Behind a robot's control cabinet stands the steel column that carries the arm, and it needs a removable cover on three sides against dust. Measure x from the centre plane, y rearward from the arm's axis and z from the floor. The cabinet is 400 wide; its walls end at y -60, and its lid overhangs to y 290 with its underside at z 1,108. Inside each wall a 2 mm strip laps the seam and runs on to y -45, with its outer face at x ±198. At the top, the column has lugs 395.8 mm across with an M5 thread on each side at y 150, z 1,095. Its foot plate is wider than the cabinet, ends at y 165 and is 10 mm thick on a floor plate at z 130. That floor plate has M6 threads at x 0 and ±130, y 303, each in a bare spot: the cabinet holds 220 V, so the cover must be earthed there. The cover carries only itself. Fitters take it off for service; 300 a year.

The cover slides on from behind, so it is a U: a back and two sides from one blank of 2 mm DC01, laser-cut and bent to 3 mm inside radius. It is 400 mm wide outside and 396 inside, which leaves 0.1 mm a side over the column's lugs.

The sides start 1 mm behind the cabinet walls, where the strips close the seam, and the top edge, at z 1,107, stops 1 mm under the lid. A gap of 0.3 mm would be too little: a welded column about a metre tall easily strays by 0.5 mm, and powder takes some 0.1 mm more. Powder also uses up the 0.1 mm at the lugs, and the sides lie on the strips, so the fitter springs them apart by hand as the cover goes on.

Their lower edge runs at z 140.5, over the foot plate, and steps down to 130.5 behind it. An edge that stayed clear of the flange's bend, at z 138, would leave a slot 8 mm high over the floor plate, from y 166 round each corner to the flange, and dust would get in whenever the fans that fill the cabinet with filtered air stand still. At each end of the flange a slit 2 mm wide runs up to z 138, so that the flange still bends freely. Only narrow gaps stay open down here: 0.5 mm over the foot plate and the floor plate, 1 mm behind the foot plate, and the two slits.

At the bottom of the back, a flange turns outward onto the floor plate, 22 mm deep, and takes three M6 screws from above. It is 340 mm wide, narrower than the back, so it ends short of the two corner bends. It is bent first. At the top one M5 screw a side is enough. Those holes are 6.5 mm, which takes up bending errors. Five screws free the whole cover, and it is powder-coated, but for a bare ring round each M6 hole under the flange, which earths it on the floor plate.

The part in FreeCAD (millimetres):

```python
"""Rear cover."""

import FreeCAD as App
import Part
from FreeCAD import Vector

DECK_Z = 1110  # top of the cabinet
CLEAR = {3: 3.4, 4: 4.5, 5: 5.5, 6: 6.6, 8: 9, 10: 11, 12: 13.5}
SHEET = 2
WIDTH = 400
SEAM_Y = -60
REAR_Y = 290
BEND_R = 3  # inside
BASE_Z = 130  # top of the floor base
FOOT_T = 10
WALL_Z = BASE_Z + FOOT_T
FOOT_JOINT = -165  # front edge of the column's foot plate; its rear edge lies as far behind the arm's axis
YZ = App.Placement(Vector(0, 0, 0), App.Rotation(Vector(1, 1, 1), 120))  # x along Y, y along Z


def outline(points):
    """A face through points; a third number rounds that corner, which must be square."""
    corners = [Vector(p[0], p[1], 0) for p in points]
    edges, ends = [], []
    for i, corner in enumerate(corners):
        if len(points[i]) > 2:
            size = points[i][2]
            before = (corners[i - 1] - corner).normalize()
            after = (corners[(i + 1) % len(corners)] - corner).normalize()
            inward = before + after
            centre = corner + inward * size
            middle = centre - inward.normalize() * size
            ends.append((corner + before * size, middle, corner + after * size))
        else:
            ends.append((corner, None, corner))
    for i, (start, middle, end) in enumerate(ends):
        edges.append(Part.LineSegment(ends[i - 1][2], start).toShape())
        if middle is not None:
            edges.append(Part.Arc(start, middle, end).toShape())
    return Part.Face(Part.Wire(edges))


WALL_TOP = DECK_Z - SHEET
REAR_SCREW = (150, DECK_Z - 15)
REAR_FLANGE = (340, 22)
REAR_SPOTS = [(x, REAR_Y + 13) for x in (-130, 0, 130)]
REAR_TOP = WALL_TOP - 1  # clears the lid, though the column strays and powder adds to it
REAR_LOW = BASE_Z + 0.5  # the rear cover's lower edge behind the column's foot
REAR_SLIT = (2, BASE_Z + SHEET + BEND_R + 3)  # at each end of the flange: width, and its top, 3 above the bend


def rear_side_panel():
    y0, y1 = SEAM_Y + 1, REAR_Y - SHEET - BEND_R
    panel = outline([(y0, WALL_Z + 0.5), (1 - FOOT_JOINT, WALL_Z + 0.5), (1 - FOOT_JOINT, REAR_LOW), (y1, REAR_LOW), (y1, REAR_TOP), (y0, REAR_TOP)])
    panel = panel.transformed(YZ.toMatrix()).extrude(Vector(SHEET, 0, 0))
    screw = Part.makeCylinder(CLEAR[5] / 2 + 0.5, SHEET + 2, Vector(-1, *REAR_SCREW), Vector(1, 0, 0))
    return panel.cut(screw)


x, y, top, outer = WIDTH / 2, REAR_Y - SHEET - BEND_R, REAR_TOP, BEND_R + SHEET

band = outline([(-x, y - 1), (-x, REAR_Y, outer), (x, REAR_Y, outer), (x, y - 1), (x - SHEET, y - 1), (x - SHEET, REAR_Y - SHEET, BEND_R), (SHEET - x, REAR_Y - SHEET, BEND_R), (SHEET - x, y - 1)])
band.translate(Vector(0, 0, REAR_LOW))
band = band.extrude(Vector(0, 0, top - REAR_LOW))

# room for the flange's bend and the slits beside it
room = REAR_FLANGE[0] + 2 * REAR_SLIT[0]
band = band.cut(Part.makeBox(room, 4 * SHEET, REAR_SLIT[1] - BASE_Z, Vector(-room / 2, REAR_Y - 2 * SHEET, BASE_Z)))

panel = rear_side_panel()
sides = [panel.translated(Vector(-x, 0, 0)), panel.translated(Vector(x - SHEET, 0, 0))]

foot = outline([(REAR_Y - SHEET, REAR_SLIT[1]), (REAR_Y - SHEET, BASE_Z, outer), (REAR_Y + REAR_FLANGE[1], BASE_Z), (REAR_Y + REAR_FLANGE[1], BASE_Z + SHEET), (REAR_Y, BASE_Z + SHEET, BEND_R), (REAR_Y, REAR_SLIT[1])])
foot = foot.transformed(YZ.toMatrix()).extrude(Vector(REAR_FLANGE[0], 0, 0))
foot.translate(Vector(-REAR_FLANGE[0] / 2, 0, 0))
for u, v in REAR_SPOTS:
    foot = foot.cut(Part.makeCylinder(CLEAR[6] / 2, SHEET + 1, Vector(u, v, BASE_Z - 0.5)))

result = band.multiFuse(sides + [foot]).removeSplitter()
Part.show(result)
```
